Three round legs of 304 stainless steel, 10 mm in diameter, carry a glass bioreactor; they are fixed only at the top, 292 mm above the bench, and stand at 45°, 165° and 285° on a radius of 110 mm. One piece is needed, 150 times a year, to tie them together low down and to fend off knocks: it meets each leg on its inner side, 105 mm from the axis, anywhere from 50 to 100 mm above the bench, and stays clear of the 170 mm glass inside. When the filled unit is dragged, allow for 80 N outward from every leg at once; the stand is also steamed at 121 °C.

A closed hoop ties all three legs with one piece and leaves no end to catch a sleeve. Its outside diameter is 210 mm, so it touches each leg at 105 mm.

I make it from 304 strip, 3 × 15 mm, laser-cut about 650 mm long, rolled and butt-welded. Turning it from thick tube would waste most of the metal. Stainless steel stands the steam and welds directly to stainless legs, and the 15 mm height gives a useful length of weld at each.

With three equal outward loads the bending moment is 0.189 × 80 × 103.5 = 1,565 N mm. The section modulus is 15 × 3² / 6 = 22.5 mm³, so the stress is 70 MPa, well under the steel's yield. The 204 mm bore leaves 17 mm all round the glass.

The part in FreeCAD (millimetres):

```python
"""Guard ring. z = 0 is its lower edge, which stands 61 mm above the bench."""

import FreeCAD as App
import Part
from FreeCAD import Vector

BOLT_R = 110
LEG_D = 10
GUARD_H = 15
GUARD_T = 3
GUARD_R = BOLT_R - LEG_D / 2


def ring(outer, inner, height, z=0):
    base = Vector(0, 0, z)
    return Part.makeCylinder(outer / 2, height, base).cut(Part.makeCylinder(inner / 2, height, base))


d = 2 * GUARD_R
wall = GUARD_T
length = GUARD_H

tube = ring(d, d - 2 * wall, length)

result = tube
Part.show(result)
```
